The cup keeps the heel of the wearer's shoe in place on an exoskeleton's foot plate. Left and right feet each need one, 100 a year in all, and I would like a single part number.

Datum: the plate's top under the ankle axis, X to the rear, Y sideways.
- The plate has M3 threads at X 37, Y ±5.5 and at X 5, Y ±37. Its rear edge is at X 55.
- A shoe heel up to 90 wide must go in from above and in front.
- The ankle's pin head stands at Y 55 on the outer side, up to 30 high.
- An insole lies on the plate and can be cut round your fixings.

The shoe may push the cup rearward with 300 N. Stay below 70 high, so that it does not touch the ankle bones, and leave no sharp corner where a hand or trouser leg passes.

One part for both feet means a symmetrical cup. It is cut by laser from 2.28 mm 5052-H32, a grade that takes tight bends, and its wings are rolled to R34. It is 96 wide outside and 91 inside, which takes the 90 heel and stays 7 mm clear of the pin's head.

Three tabs carry it, one behind and one under each wing. The wall starts 6 mm above the plate and the tabs leave it on straight stretches, so no tab bend crosses a rolled curve.

The push of 300 N at mid-height, 33.5, makes 10 Nm. The cup tips where the rear tab's bend leaves the plate, at X 47.4. Over the 42.4 mm from there to the side screws the 10 Nm lift each side tab with 118 N. The arm from the wall's middle to the screw is 9.9 mm, and the countersunk hole leaves the tab a section modulus of 10 mm³ there, so it sees 1170 / 10 = 117 MPa, three fifths of the yield of 193.

The screws are countersunk. The wings' upper front corners are rounded 22, and the top is at 61.

The model, in CadQuery:

```python
"""Heel cup. Origin on the foot plate under the ankle axis."""

import cadquery as cq

THIN_SHEET = 2.28
CLEARANCE = {2.5: 2.7, 3: 3.4, 4: 4.5, 5: 5.5, 6: 6.6}
SINK_RATIO = 2.24  # ISO 10642 head over thread
HEEL_CUP_H, HEEL_CUP_HALF, HEEL_CUP_R, HEEL_CUP_BACK, HEEL_WING, HEEL_CUP_LIFT = 61, 48, 34, 52, 23, 6
HEEL_TAB, WING_TAB, WING_TAB_X = (22, 22), (16, 17), 5
HEEL_SCREWS = [(x, k * y) for x, y in ((37, 5.5), (WING_TAB_X, 37)) for k in (-1, 1)]


def tab(plane, outside, size):
    """A foot tab, bent up to the lower edge of the cup. Its upright's outer face is at outside."""
    length, width = size
    return (
        plane.moveTo(outside - length, 0)
        .lineTo(outside - 2 * t, 0)
        .tangentArcPoint((2 * t, 2 * t))
        .lineTo(outside, HEEL_CUP_LIFT)
        .lineTo(outside - t, HEEL_CUP_LIFT)
        .lineTo(outside - t, 2 * t)
        .tangentArcPoint((-t, -t))
        .lineTo(outside - length, t)
        .close()
        .extrude(width / 2, both=True)
    )


t, high = THIN_SHEET, HEEL_CUP_H - HEEL_CUP_LIFT
outer_r = HEEL_CUP_R + t
flat = HEEL_CUP_HALF - outer_r  # half the flat at the back
bend_x = HEEL_CUP_BACK - outer_r
front = bend_x - HEEL_WING

cup = (
    cq.Workplane("XY", origin=(0, 0, HEEL_CUP_LIFT))
    .moveTo(front, -HEEL_CUP_HALF)
    .lineTo(bend_x, -HEEL_CUP_HALF)
    .tangentArcPoint((outer_r, outer_r))
    .lineTo(HEEL_CUP_BACK, flat)
    .tangentArcPoint((-outer_r, outer_r))
    .lineTo(front, HEEL_CUP_HALF)
    .lineTo(front, HEEL_CUP_HALF - t)
    .lineTo(bend_x, HEEL_CUP_HALF - t)
    .tangentArcPoint((HEEL_CUP_R, -HEEL_CUP_R))
    .lineTo(HEEL_CUP_BACK - t, -flat)
    .tangentArcPoint((-HEEL_CUP_R, -HEEL_CUP_R))
    .lineTo(front, t - HEEL_CUP_HALF)
    .close()
    .extrude(high)
)
cup = cup.faces("<X").edges(">Z").fillet(HEEL_WING - 1)
cup = cup.faces("<X").edges("<Z").fillet(3)

heel_tab = tab(cq.Workplane("XZ"), HEEL_CUP_BACK, HEEL_TAB)
wing_tab = tab(cq.Workplane("YZ", origin=(WING_TAB_X, 0, 0)), HEEL_CUP_HALF, WING_TAB)
cup = cup.union(heel_tab).union(wing_tab).union(wing_tab.mirror("XZ"))

result = (
    cup.copyWorkplane(cq.Workplane("XY", origin=(0, 0, t)))
    .pushPoints(HEEL_SCREWS)
    .cskHole(CLEARANCE[3], SINK_RATIO * 3, 90, depth=t)
)
```
